- Closes the rear end of a temple and rests on the skin behind the ear.
- Datum: the end of the tube that covers the wire, 1.8 mm across. The bare wire stands 5 mm out of it: 1.0 mm thick, with a 1.15 mm head on the last 0.8 mm.
- It is pushed on by hand once and must stay on when the glasses are pulled off by their ends.
- The temple should end no more than 15 mm beyond the tube.
- No hard end may reach the skin, even if the wearer lies on it.
- Sweat and skin oil, −20 to 55 °C.
- The same piece serves left and right: 80,000 a year.

A soft elastomer, TPU, can be both the cushion and the fastening. The bore is a plain 0.9 mm hole, 5 mm deep. The wire stretches it by a ninth and the head by over a quarter, so the head sinks into the wall and holds. A plain bore also means a plain core pin in the mould, with no undercut.

The tip is 12 mm long, which leaves 7 mm of solid elastomer beyond the wire's end. It starts at 2.4 × 1.9 mm, just over the tube, and swells to 3.2 × 2.5 mm at 8.5 mm before rounding off. The flattened oval spreads the touch better than a round bead.

The mould parts round that widest line and opens along the axis, so both halves draw freely. Symmetry about both planes makes one piece do for either side.

The model, in CadQuery:

```python
"""Tip."""

import cadquery as cq

TIP_L, TIP_W, TIP_ROOT_W, TIP_BELLY = 12, 3.2, 2.4, 8.5
TIP_T, TIP_BORE, TIP_DEPTH = 2.5, 0.9, 5

blank = (
    cq.Workplane("XY")
    .moveTo(TIP_L, 0)
    .ellipseArc(TIP_L - TIP_BELLY, TIP_W / 2, 0, 90)
    .tangentArcPoint((0, TIP_ROOT_W / 2), relative=False)
    .lineTo(0, 0)
    .close()
    .revolve(360, (0, 0, 0), (1, 0, 0))
)

# flattened to a paddle
flatten = cq.Matrix([[1, 0, 0, 0], [0, TIP_T / TIP_W, 0, 0], [0, 0, 1, 0]])
tip = cq.Workplane(obj=blank.val().transformGeometry(flatten))

bore = cq.Workplane("YZ").circle(TIP_BORE / 2).extrude(TIP_DEPTH, both=True)

result = tip.cut(bore)
```
